Two of these close the long sides of a 200 × 300 mm desk amplifier, so 600 are needed a year. One design for left and right would help the workshop.

Measure from the middle of the length, the outer face and the lower edge:
- front and rear walls are 20 mm thick and 62 mm high, with 45° ends; two 6 × 25 mm dowels cross each joint squarely, 15 mm in from both outer faces, 18 and 44 mm up;
- steel plates, 2 mm thick, lie flush at top and bottom, their edges 9.3 mm in;
- wood screws, 2.5 × 14 mm, sit 13 mm in: at ±72.5 mm for the top plate, and at 0 and ±90 mm for the bottom one;
- cable clips are screwed to the inner face at ±55 mm, 42 mm up, with the same screws;
- the amplifier's 49 N weight and an 80 N push on a tube put up to 85 N on one side wall;
- the amplifier lives in heated rooms, and the outside is on view.

A wall that fits either side halves the number of set-ups, so every hole is placed symmetrically about the middle. Turned end for end, the wall is the same piece.

It is sawn from planed mahogany, 20 mm thick, with the grain along its 300 mm. Humidity then moves mostly the 62 mm height, which the plates don't restrain.

One section runs the full length. Its two rebates are 2 mm deep and start 9 mm in, leaving an 11 mm ledge for each plate and 0.3 mm of play at the edge. The 85 N spreads along this ledge. A 6 mm radius softens the upper outer edge.

Pilot holes are 1.8 mm wide and 13 mm deep, for screws that enter the wood by 12 mm or less. From above and below they leave 32 mm of wood between them. The dowel holes are 13 mm deep at each side of the joint, so a 25 mm dowel has 1 mm to spare for glue.

The part in FreeCAD (millimetres):

```python
"""Side wall."""

import FreeCAD as App
import Part
from FreeCAD import Vector

DEPTH = 300
HEIGHT = 62
RIM, EDGE_R = 9, 6
WALL = 20
DOWEL_D, DOWEL_L, DOWEL_INSET, DOWEL_Z = 6, 25, 15, (18, 44)  # two across each mitre
PLATE_T = 2
SCREW_INSET = 13
SIDE_SCREWS = (-72.5, 72.5)
PILOT_D = 1.8
PILOT_L = 13
COVER_SCREWS = (-90, 0, 90)
CLIP_Y = 55
CLIP_Z = 42

section = [(0, 0), (RIM, 0), (RIM, PLATE_T), (WALL, PLATE_T), (WALL, HEIGHT - PLATE_T), (RIM, HEIGHT - PLATE_T), (RIM, HEIGHT), (0, HEIGHT), (0, 0)]
profile = Part.makePolygon([Vector(-DEPTH / 2, y, z) for y, z in section])
wall = Part.Face(profile).extrude(Vector(DEPTH, 0, 0))
top_edge = [e for e in wall.Edges if e.CenterOfMass.isEqual(Vector(0, 0, HEIGHT), 1e-5)]
wall = wall.makeFillet(EDGE_R, top_edge)

# Mitred ends
outline = Part.makePolygon([
    Vector(-DEPTH / 2, 0, 0),
    Vector(DEPTH / 2, 0, 0),
    Vector(DEPTH / 2 - WALL, WALL, 0),
    Vector(-DEPTH / 2 + WALL, WALL, 0),
    Vector(-DEPTH / 2, 0, 0),
])
mitres = Part.Face(outline).extrude(Vector(0, 0, HEIGHT))
wall = wall.common(mitres)

# Dowel holes, square to the mitres
dowels = [
    Part.makeCylinder(
        DOWEL_D / 2,
        DOWEL_L / 2 + 0.5,
        Vector(s * (DEPTH / 2 - DOWEL_INSET), DOWEL_INSET, z),
        Vector(-s, -1, 0),
    )
    for s in (-1, 1)
    for z in DOWEL_Z
]

# Pilot holes: top, underside and inside
top = [
    Part.makeCylinder(PILOT_D / 2, PILOT_L, Vector(x, SCREW_INSET, HEIGHT - PLATE_T), Vector(0, 0, -1))
    for x in SIDE_SCREWS
]
under = [
    Part.makeCylinder(PILOT_D / 2, PILOT_L, Vector(x, SCREW_INSET, PLATE_T))
    for x in COVER_SCREWS
]
inside = [
    Part.makeCylinder(PILOT_D / 2, PILOT_L, Vector(s * CLIP_Y, WALL, CLIP_Z), Vector(0, -1, 0))
    for s in (-1, 1)
]

result = wall.cut(dowels + top + under + inside)
Part.show(result)
```
